On top of a slider's carriage, a camera head must turn freely under 245 N, or stay locked against the 3 N m of screwing the head on. Measured from the carriage's top face, the table rests on a thrust bearing 30 x 47 x 4 mm and is centred by a ball bearing of 25 mm bore lying 2.5 to 6.5 mm below; a crank is fixed beneath by three M3 screws on an 8.5 mm radius, at the front, right and rear, and a 90 degree cone-pointed M6 screw comes in level from the rear, 4.5 mm up. The head screws onto a 3/8-16 stud over a 44 mm rubber pad, and the user must be able to read the heading against a line engraved in the carriage, which starts 30 mm in front of the axis; 1,000 a year.

Nearly all of this is round, so I turn it from 6061 in one piece, then drill, tap and engrave it, and anodise it with the bearing fit masked.

The disc is 58 mm across and tapers to 47 mm at the top, enough for the pad. A ring recess in its underside takes the thrust bearing, so the table stands only 8.5 mm above the carriage with 0.5 mm of air under the rim; all the load goes through the rollers. The 25 mm hub is a light press in the ball bearing and ends level with its lower side, where the crank holds the ring.

The 3/8-16 thread goes through the middle. The crank's M3 threads lie between it and the hub's wall, with more than 2 mm of metal on either side.

At the rear a 90 degree cone in the bevel receives the lock screw. At about 26 mm from the axis, 3 N m is 115 N on the point. The bevel carries 72 engraved marks, one every 5 degrees. Alone, they would show how far the table is turned but not its heading, so figures 2 mm high stand below every third mark, from 0 at the front to 345, with none at the cone. They rise to the right, so the reading grows as the head turns clockwise.

The part in CadQuery (millimetres):

```python
"""Turntable. It rests on the thrust bearing, which is packed with damping grease."""

from math import cos, radians, sin
import cadquery as cq

UNC38 = 9.525, 25.4 / 16
M3 = (3, 0.5)
M6 = (6, 1)
PLATE_T = 10
PLATE_Z = 10.5
TABLE_BEARING = (25, 28.4, 32, 4)
TABLE_BEARING_Z = 14
TABLE_THRUST, THRUST_ROOM = (30, 47, 4, 1), (29.9, 47.4)  # AXK 3047 between AS washers: bore, outside, height, washer
PRESS = 0.02  # half of this is the hub's interference in the ball bearing, on the diameter
TABLE_D, TABLE_TOP_D, TABLE_H, TABLE_RIM, TABLE_GAP = 58, 47, 8.5, 2, 0.5
TICKS, TICK_L, TICK_R, TICK_DEEP = 72, 3.5, 0.5, 0.25
FIGURE_H, FIGURE_AT = 2, 6.2  # height, and how far down the bevel the middle lies
CRANK_SCREW_R = 8.5
CRANK_THREAD = 8
PAN_LOCK_Z = 4.5
PAN_SEAT_Y = 24.5
CRANK_SCREWS = [(CRANK_SCREW_R * cos(radians(a)), CRANK_SCREW_R * sin(radians(a))) for a in (-90, 0, 90)]
TABLE_HUB = PLATE_Z + PLATE_T - TABLE_BEARING_Z


def tap_drill(d, pitch):
    return round(d - pitch + 0.02, 1)


def tapped(places, d, pitch, depth):
    """A blind thread below each location, drilled two pitches deeper."""
    thread = places.circle(d / 2).extrude(-depth)
    drill = places.circle(tap_drill(d, pitch) / 2).extrude(-(depth + 2 * pitch))
    return thread.union(drill)


def make_ring(bore, outside, length):
    return cq.Workplane("XY").circle(outside / 2).circle(bore / 2).extrude(length)


def make_groove(plane, radius, length):
    """What a ball mill cuts, along z."""
    return (
        cq.Workplane(plane)
        .workplane(offset=-radius)
        .circle(radius)
        .extrude(length + 2 * radius)
        .edges("%CIRCLE")
        .fillet(radius - 0.01)
    )


def tick_place():
    """Where the ball mill's centre leaves the bevel's upper edge, with z down the bevel."""
    down = cq.Vector((TABLE_D - TABLE_TOP_D) / 2, 0, TABLE_RIM - TABLE_H).normalized()
    out = cq.Vector(-down.z, 0, down.x)
    origin = cq.Vector(TABLE_TOP_D / 2, 0, TABLE_H) + out * (TICK_R - TICK_DEEP)
    return cq.Plane(origin=origin, xDir=out, normal=down)


def make_figure(angle):
    """What a fine engraving cutter cuts below the mark at this angle, counted from the front."""
    mark = tick_place()
    place = cq.Plane(origin=mark.origin + mark.zDir * FIGURE_AT, xDir=cq.Vector(0, 1, 0), normal=mark.xDir)
    size = FIGURE_H / 0.72  # digits are lower than their font's size
    return cq.Workplane(place).text(str(angle), size, -TICK_R).rotate((0, 0, 0), (0, 0, 1), angle - 90).vals()


def make_turntable_blank():
    hub = TABLE_BEARING[0] / 2 + PRESS / 4
    return (
        cq.Workplane("XZ")
        .polyline([(0, -TABLE_HUB), (hub, -TABLE_HUB), (hub, TABLE_GAP), (TABLE_D / 2, TABLE_GAP),
                   (TABLE_D / 2, TABLE_RIM), (TABLE_TOP_D / 2, TABLE_H), (0, TABLE_H)])
        .close()
        .revolve(360, (0, 0), (0, 1))
        .faces("<Z").edges().chamfer(0.3)
        .faces("<Z").workplane(origin=(0, 0, 0)).hole(UNC38[0])
    )


# seat of the pan lock
pan_seat = cq.Solid.makeCone(0, M6[0], M6[0], cq.Vector(0, PAN_SEAT_Y, PAN_LOCK_Z), cq.Vector(0, 1, 0))

crank_screws = cq.Workplane(
    cq.Plane(origin=(0, 0, -TABLE_HUB), xDir=(1, 0, 0), normal=(0, 0, -1))
).pushPoints(CRANK_SCREWS)

groove = make_groove(tick_place(), TICK_R, TICK_L).val()
ticks = cq.Workplane("XY").polarArray(0, 0, 360, TICKS).eachpoint(lambda loc: groove.moved(loc))

# below every third mark, except at the seat of the pan lock
figures = cq.Compound.makeCompound([digit for a in range(0, 360, 3 * 360 // TICKS) if a != 180 for digit in make_figure(a)])

result = (
    make_turntable_blank()
    .cut(make_ring(*THRUST_ROOM, TABLE_THRUST[2]))
    .cut(cq.Workplane(obj=pan_seat))
    .cut(tapped(crank_screws, *M3, CRANK_THREAD))
    .cut(ticks)
    .cut(cq.Workplane(obj=figures))
)
```
